We need the part that closes a micro servo's gear room, fixes the servo to its plate and bears the upper ends of two gear axes. Datum: centre of the joint with the case below, z up, mm. The joint is 16.4 × 8.4 with 0.7 corners. Dowels, 0.8 across and 1.0 high, stand at (7.2, 3.2) and (−7.2, −3.2). Thread-forming 1.0 screws rise 2.25 at the other two corners. The plate's face is at z 0, with 1.4 to 1.6 screws at x ±9.85.

- x −4: wheels 6.8 across up to z 1.5 and 6.7 across from 3.55 to 6.2; a 4.7 shoulder to 6.3; then a 3.9 journal.
- x 0: wheels 6.8 across to 0.45 and 5.95 to 3.3; a 2.23 pinion to 6.2; a 1.1 stub to 7.0.

Both stacks need 0.1 end play. Stall puts 16 N on the journal and 6 N on the stub. 300,000 a year.

Only the upper wheel at x −4 and the pinion and stub beside it need full height, so a tower rises round the wheel, with a narrow lobe for the pinion. The rest lies under a low roof whose ceiling, at 3.7, clears the 5.95 wheel by 0.4.

PA6 fills the 0.6 walls, and the cover moulds along z without slides.

The tower's ceiling at 6.4 leaves the shoulder its 0.1. A 0.2 ring outside lengthens the journal to 0.8, of which 0.65 is straight: 16 / (3.9 × 0.65) = 6.3 MPa. The stub's socket is 1.13 across with its floor at 7.1. That is above the tower's face at 7.0, so a 0.7 boss covers it.

The ears are 0.6 thick, blended into the body at their roots, with 1.8 holes. One dowel hole is round; the other is a slot 0.1 longer, so the two cannot fight over their spacing. The screws form their threads in 0.8 pilots.

The part in build123d (millimetres):

```python
"""Top cover. z counts from the servo's base, so the joint with the case, the brief's z 0, lies at z 10.3 here; x and y are the brief's."""

import math
from build123d import *

LENGTH, WIDTH, HEIGHT = 16.4, 8.4, 17.3
UPPER_SEAM = 10.3
CORNER_R = 0.7
EDGE_R = 0.15
BLEND_R = 0.1
WALL = 0.6
INNER_R = 0.25
DRAFT = 0.5
RUN, JOURNAL_PLAY, LOCATING_PLAY = 0.03, 0.05, 0.01  # on the diameter: on the stub, on the output's journal, and on the dowels
LEAD_IN = 0.15
OUTPUT_X, PIN_X = -4.0, 0.0
ROOF_Z, SLOPE_X, SLOPE_END_Z = 14.6, 5.4, 13.3
LOBE_R, LOBE_BLEND = 2.35, 1.2
RING_D, RING_TOP_D, RING_H = 5.7, 5.5, 0.2
BOSS_X, BOSS_L, BOSS_W, BOSS_H, BOSS_DRAFT = 0.5, 3.0, 2.3, 0.7, 8
DIMPLE_X, DIMPLE_D, DIMPLE_FLOOR_D, DIMPLE_DEPTH = 1.1, 1.2, 1.1, 0.3
EAR_SPAN, EAR_T, EAR_END_R, EAR_CORNER_R = 23.3, 0.6, 5.3, 1.0
COVE_R, COVE_END_R, COVE_X = 0.25, 0.52, 7.9
EAR_HOLE_D, EAR_HOLE_PITCH = 1.8, 19.7
THRUST_Z, SOCKET_DEPTH = HEIGHT - WALL, 0.7  # the tower's ceiling and the socket's floor hold the two gear stacks down
SCREW_X = 7.2
SCREW_Y = 3.2
POST_R = 0.95
PILOT_D = 0.8
PILOT_DEPTHS = (2.75, 6.2)
SCREW_SPOTS = [(SCREW_X, -SCREW_Y), (-SCREW_X, SCREW_Y)]
DOWEL_D = 0.8
DOWEL_SLOT = 0.1
DOWEL_SPOTS = [(x, -y) for x, y in SCREW_SPOTS]  # the one at the shaft end locates the top cover; the other lies in a slot and clocks it
CORNER_SPOTS = SCREW_SPOTS + DOWEL_SPOTS
STUB_D = 1.1
SHAFT_D = 3.9
UP = (Align.CENTER, Align.CENTER, Align.MIN)
DOWN = (Align.CENTER, Align.CENTER, Align.MAX)


def level(z):
    return Plane.XY.offset(z)


def top_edges(builder):
    return builder.edges().group_by(Axis.Z)[-1]


def circles_at(builder, z, d):
    return [e for e in builder.edges().filter_by(GeomType.CIRCLE) if abs(e.arc_center.Z - z) < 1e-4 and abs(e.radius - d / 2) < 1e-4]


def drafted(plan, z0, z1, angle=DRAFT):
    """The plan drawn from z0 to z1, narrowing by the draft."""
    way = math.copysign(1, z1 - z0)
    with BuildPart() as prisms:
        for face in plan.faces():
            with BuildPart() as prism:
                extrude(level(z0) * face, abs(z1 - z0), dir=(0, 0, way))
                draft(prism.faces().filter_by(Plane.XY, reverse=True), Plane((0, 0, z0), z_dir=(0, 0, way)), angle)
    return prisms.part


def corner_plan(radius, spots):
    """Corners of the case, each rounded about its screw or dowel and running out past both walls."""
    side = radius + 2
    with BuildSketch() as plan:
        with Locations([(x + math.copysign(side / 2 - radius / 2, x), y + math.copysign(side / 2 - radius / 2, y)) for x, y in spots]):
            RectangleRounded(side + radius, side + radius, radius)
    return plan.sketch


def case_plan(inset=0.0, post_r=0.0, spots=SCREW_SPOTS):
    """The case's outline, set in by inset; with post_r it passes inside the posts at those spots."""
    with BuildSketch() as plan:
        RectangleRounded(LENGTH - 2 * inset, WIDTH - 2 * inset, max(CORNER_R - inset, INNER_R))
        if post_r:
            add(corner_plan(post_r, spots), mode=Mode.SUBTRACT)
    return plan.sketch


def tower_plan(inset=0.0, post_r=0.0):
    """The gear tower: square at the outer end, round about the output, with a lobe about the pinion beside it."""
    big, small, apart, end = WIDTH / 2 - inset, LOBE_R - inset, PIN_X - OUTPUT_X, inset - LENGTH / 2
    along = (apart**2 + big**2 - small**2) / (2 * apart)
    waist_x, waist_y = OUTPUT_X + along, math.sqrt(big**2 - along**2)
    with BuildSketch() as plan:
        with BuildLine():
            Polyline((OUTPUT_X, -big), (end, -big), (end, big), (OUTPUT_X, big))
            RadiusArc((OUTPUT_X, big), (waist_x, waist_y), big)
            ThreePointArc((waist_x, waist_y), (PIN_X + small, 0), (waist_x, -waist_y))
            RadiusArc((waist_x, -waist_y), (OUTPUT_X, -big), big)
        make_face()
        fillet(plan.vertices().group_by(Axis.X)[-1], LOBE_BLEND + inset)
        fillet(plan.vertices().group_by(Axis.X)[0], max(CORNER_R - inset, INNER_R))
        if post_r:
            add(corner_plan(post_r, CORNER_SPOTS), mode=Mode.SUBTRACT)
    return plan.sketch


def ear_plan():
    with BuildSketch() as plan:
        root = EAR_SPAN / 2 - EAR_END_R + math.sqrt(EAR_END_R**2 - (WIDTH / 2) ** 2)
        with BuildLine():
            Line((-root, -WIDTH / 2), (root, -WIDTH / 2))
            ThreePointArc((root, -WIDTH / 2), (EAR_SPAN / 2, 0), (root, WIDTH / 2))
            Line((root, WIDTH / 2), (-root, WIDTH / 2))
            ThreePointArc((-root, WIDTH / 2), (-EAR_SPAN / 2, 0), (-root, -WIDTH / 2))
        make_face()
        fillet(plan.vertices(), EAR_CORNER_R)
    return plan.sketch


def roof_block(inset=0.0, post_r=0.0):
    """The low part of the top cover with its sloping end, or the room in it."""
    fall = math.atan2(ROOF_Z - SLOPE_END_Z, LENGTH / 2 - SLOPE_X)
    slope = Plane((SLOPE_X, 0, ROOF_Z), z_dir=(math.sin(fall), 0, math.cos(fall)))
    with BuildPart() as block:
        add(drafted(case_plan(inset, post_r, CORNER_SPOTS), UPPER_SEAM, ROOF_Z - inset))
        split(bisect_by=slope.offset(-inset), keep=Keep.BOTTOM)
        fillet([e for e in block.edges() if e.bounding_box().min.Z > UPPER_SEAM + 1 and abs(e.center().Y) + abs(e.center().X - SLOPE_X) > 1], EDGE_R)
    return block.part


def tower_block(inset=0.0, post_r=0.0):
    """The gear tower, or the room in it."""
    with BuildPart() as block:
        add(drafted(tower_plan(inset, post_r), UPPER_SEAM, HEIGHT - inset))
        fillet(top_edges(block), EDGE_R)
    return block.part


def ear_cove():
    """The blend at an ear's root, which runs out into the case's round corners."""
    half = WIDTH / 2 - CORNER_R
    with BuildSketch(Plane.XZ) as section:
        Rectangle(COVE_END_R, COVE_R, align=Align.MIN)
        with Locations((COVE_END_R, COVE_R)):
            Circle(COVE_R, mode=Mode.SUBTRACT)
    with BuildPart() as cove:
        extrude(section.sketch, half, both=True)
        for side in (-1, 1):
            revolve(Pos(0, side * half) * section.sketch, Axis((0, side * half, 0), (0, 0, side)), 120)
    return cove.part


def tower_foot():
    """The blend between the tower and the low deck, which runs out at the case's sides."""
    with BuildPart() as foot:
        add(drafted(tower_plan(), UPPER_SEAM, HEIGHT - WALL))
        with Locations((0, 0, ROOF_Z)):
            Box(2 * LENGTH, 2 * WIDTH, WALL, align=DOWN)
        on_roof = [e for e in foot.edges().filter_by(Plane.XY) if abs(e.center().Z - ROOF_Z) < 1e-4]
        fillet([e for e in on_roof if abs(e.center().X) < LENGTH - WALL and abs(e.center().Y) < WIDTH - WALL], EDGE_R)
        with Locations((OUTPUT_X, 0, ROOF_Z)):
            Box(SLOPE_X - OUTPUT_X - WALL, WIDTH - 2 * INNER_R, WALL, align=(Align.MIN, Align.CENTER, Align.CENTER), mode=Mode.INTERSECT)
    return foot.part


with BuildPart() as cover:
    add(drafted(ear_plan(), UPPER_SEAM, UPPER_SEAM + EAR_T))
    fillet(top_edges(cover), EDGE_R)
    add(roof_block())
    add(tower_block())
    add(tower_foot())
    with Locations((0, 0, UPPER_SEAM + EAR_T)), PolarLocations(COVE_X, 2):
        add(ear_cove())
    with Locations((OUTPUT_X, 0, HEIGHT)):  # ring round the shaft
        Cone(RING_D / 2, RING_TOP_D / 2, RING_H, align=UP)
    fillet(circles_at(cover, HEIGHT, RING_D) + circles_at(cover, HEIGHT + RING_H, RING_TOP_D), BLEND_R)
    with BuildSketch(mode=Mode.PRIVATE) as boss:  # oblong boss over the stub's socket
        with Locations((BOSS_X, 0)):
            SlotOverall(BOSS_L, BOSS_W)
    add(drafted(boss.sketch, HEIGHT, HEIGHT + BOSS_H, BOSS_DRAFT))
    fillet(top_edges(cover), EDGE_R)
    fillet(cover.faces().filter_by(Plane.XY).filter_by_position(Axis.Z, HEIGHT - BLEND_R, HEIGHT + BLEND_R)[0].inner_wires().sort_by(Axis.X)[-1].edges(), BLEND_R)
    with Locations((DIMPLE_X, 0, HEIGHT + BOSS_H)):
        Cone(DIMPLE_FLOOR_D / 2, DIMPLE_D / 2, DIMPLE_DEPTH, align=DOWN, mode=Mode.SUBTRACT)
    with Locations((-EAR_HOLE_PITCH / 2, 0, UPPER_SEAM), (EAR_HOLE_PITCH / 2, 0, UPPER_SEAM)):
        Cylinder(EAR_HOLE_D / 2, EAR_T, align=UP, mode=Mode.SUBTRACT)

    # gear room, journal, socket, screw pilots and dowel holes
    add(roof_block(WALL, POST_R), mode=Mode.SUBTRACT)
    add(tower_block(WALL, POST_R), mode=Mode.SUBTRACT)
    with Locations((OUTPUT_X, 0, THRUST_Z)):
        Cylinder((SHAFT_D + JOURNAL_PLAY) / 2, WALL + RING_H, align=UP, mode=Mode.SUBTRACT)
    with Locations((PIN_X, 0, THRUST_Z)):
        Cylinder((STUB_D + RUN) / 2, SOCKET_DEPTH, align=UP, mode=Mode.SUBTRACT)
    chamfer(circles_at(cover, THRUST_Z, SHAFT_D + JOURNAL_PLAY) + circles_at(cover, THRUST_Z, STUB_D + RUN), LEAD_IN)
    for (x, y), depth in zip(SCREW_SPOTS, PILOT_DEPTHS):
        with Locations((x, y, UPPER_SEAM)):
            Cylinder(PILOT_D / 2, depth, align=UP, mode=Mode.SUBTRACT)
    with BuildSketch(level(UPPER_SEAM)), Locations(DOWEL_SPOTS[0]):
        SlotCenterToCenter(DOWEL_SLOT, DOWEL_D + LOCATING_PLAY)
    extrude(amount=PILOT_DEPTHS[0], mode=Mode.SUBTRACT)
    with Locations((*DOWEL_SPOTS[1], UPPER_SEAM)):
        Cylinder((DOWEL_D + LOCATING_PLAY) / 2, PILOT_DEPTHS[1], align=UP, mode=Mode.SUBTRACT)
    chamfer(circles_at(cover, UPPER_SEAM, PILOT_D) + circles_at(cover, UPPER_SEAM, DOWEL_D + LOCATING_PLAY), LEAD_IN)

result = cover.part
```
